This lever carries a claw's gripping points. Datum: its pivot, x outward, z up, in mm.

- The 3 mm pivot pin takes 20.4 between head and clip. It also carries a lug 7.6 wide, coming from inboard, and a driving arm 13.6 wide that straddles the lug.
- The arm's heel rests on the lever at z = −7, x = −6.5 to −3.5. Its front leans back, and stands upright at x = 5.5 once the arm has swung 14° outward. The lever must stop it there.
- A spring, 10 in diameter, lies along x at z = 17.5 between arm and lever. Fitted, it ends at x = 8.9. It pushes the lever with up to 67 N.
- The spine block's top is at z = −19. Its 8 high boss has two slots, 2.8 wide, at y = ±6, and M2.5 cross bolts at z = −15, x = 0 and 7.

The points grip with 28 N, 41 below the pivot. Make 45 a year.

The arm has to sit inside the lever on the same pin, so the lever is a frame, 20 mm wide. A window of 14 × 12.7 mm takes arm and lug and leaves a 3 mm cheek on each side. The window's lower edge is the sill for the arm's heel.

Above it stands a 5 mm thick tail, with a 10.5 mm pocket that keeps the spring in place over a 1.6 mm floor. At the bottom two 2.5 mm prongs enter the block's slots. They stop 0.3 mm short of the block, and the lever's body stops 0.2 mm above the boss. The bolts have 0.4 mm of play each way in the 2.9 mm holes of lever and block, so a hard push from below seats the boss on the lever first.

I print it solid in PETG, lying on its outer face. The layers then run along the lever, and bending doesn't pull them apart. At the window's top the spring bends the two cheeks, 11 mm deep there, with 67 N × 11.8 mm: about 6 MPa. The pivot's hole is drilled to 3.1 mm afterwards.

CAD program (build123d, mm):

```python
"""Claw lever. It turns on the same pin as the driving arm: a tail for the spring, a window for the arm and the lug, and two prongs for the spine block. The origin lies 6 mm outboard of the pivot, so x here is 6 less than x from the pivot."""

from build123d import *

M2_5_CLEAR = 2.9
FLOOR_Z = -52
PIN_HOLE = 3.1
LEVER_T = 9
LEVER_W = 20
LEVER_PLAY = 0.4
PIVOT_IN = 6  # the pivot lies this far inboard of the origin, and inboard of every point: closing draws the points 9.5 mm in and 0.8 to 1.9 mm down
LEVER_SILL, LEVER_LINTEL, TAIL_X, TAIL_ROOT, TAIL_H = -7, 5.7, -0.5, 12, 24
ARM_W = 13.6
ARM_BACK = -12.5
GRIP_Z, GRIP_POCKET, GRIP_FLOOR = 17.5, 10.5, 1.6
HUMP_X = -15
PRONG_Y, PRONG_T, PRONG_BOLTS = 6, 2.5, (-6, 1)
PAD_Z = -71
BOSS_H = 8
GRIP_SEAT = Pos(HUMP_X + GRIP_FLOOR, 0, GRIP_Z) * Rot(0, 90, 0)
GRIP_L = LEVER_T / 2 - HUMP_X - 2 * GRIP_FLOOR
ON_FACE = (Align.CENTER, Align.CENTER, Align.MIN)

half, toe, shoulder = LEVER_T / 2, PAD_Z - FLOOR_Z + 0.3, PAD_Z - FLOOR_Z + BOSS_H + 0.2
with BuildPart() as lever:
    with BuildSketch(Plane.XZ):
        Polygon((half, TAIL_H), (TAIL_X, TAIL_H), (TAIL_X, TAIL_ROOT), (-half - PIVOT_IN, 2), (ARM_BACK, LEVER_SILL), (ARM_BACK, shoulder), (PRONG_BOLTS[0] - 3.5, toe), (half, toe), align=None)
    extrude(amount=LEVER_W / 2, both=True)
    with BuildSketch(Plane.YZ):
        Polygon((0, shoulder), (PRONG_Y - PRONG_T / 2, shoulder), (PRONG_Y - PRONG_T / 2, toe), (PRONG_Y + PRONG_T / 2, toe), (PRONG_Y + PRONG_T / 2, shoulder), (LEVER_W / 2, shoulder),
                (LEVER_W / 2, TAIL_ROOT), (ARM_W / 2, TAIL_H), (0, TAIL_H), align=None)
        mirror(about=Plane.YZ)
        with Locations((0, LEVER_SILL)):
            Rectangle(ARM_W + LEVER_PLAY, LEVER_LINTEL - LEVER_SILL, align=(Align.CENTER, Align.MIN), mode=Mode.SUBTRACT)
    extrude(amount=LEVER_W, both=True, mode=Mode.INTERSECT)
    with Locations((TAIL_X, 0, 0)):
        Box(LEVER_W, ARM_W + LEVER_PLAY, TAIL_H, align=(Align.MAX, Align.CENTER, Align.MIN), mode=Mode.SUBTRACT)
    with Locations(GRIP_SEAT):
        Cylinder(GRIP_POCKET / 2, GRIP_L, align=ON_FACE, mode=Mode.SUBTRACT)
    with BuildSketch(Plane.XZ):
        with Locations((-PIVOT_IN, 0)):
            Circle(PIN_HOLE / 2)
        with Locations(*[(x, PAD_Z - FLOOR_Z + BOSS_H / 2) for x in PRONG_BOLTS]):
            Circle(M2_5_CLEAR / 2)
    extrude(amount=LEVER_W, both=True, mode=Mode.SUBTRACT)

result = lever.part
```
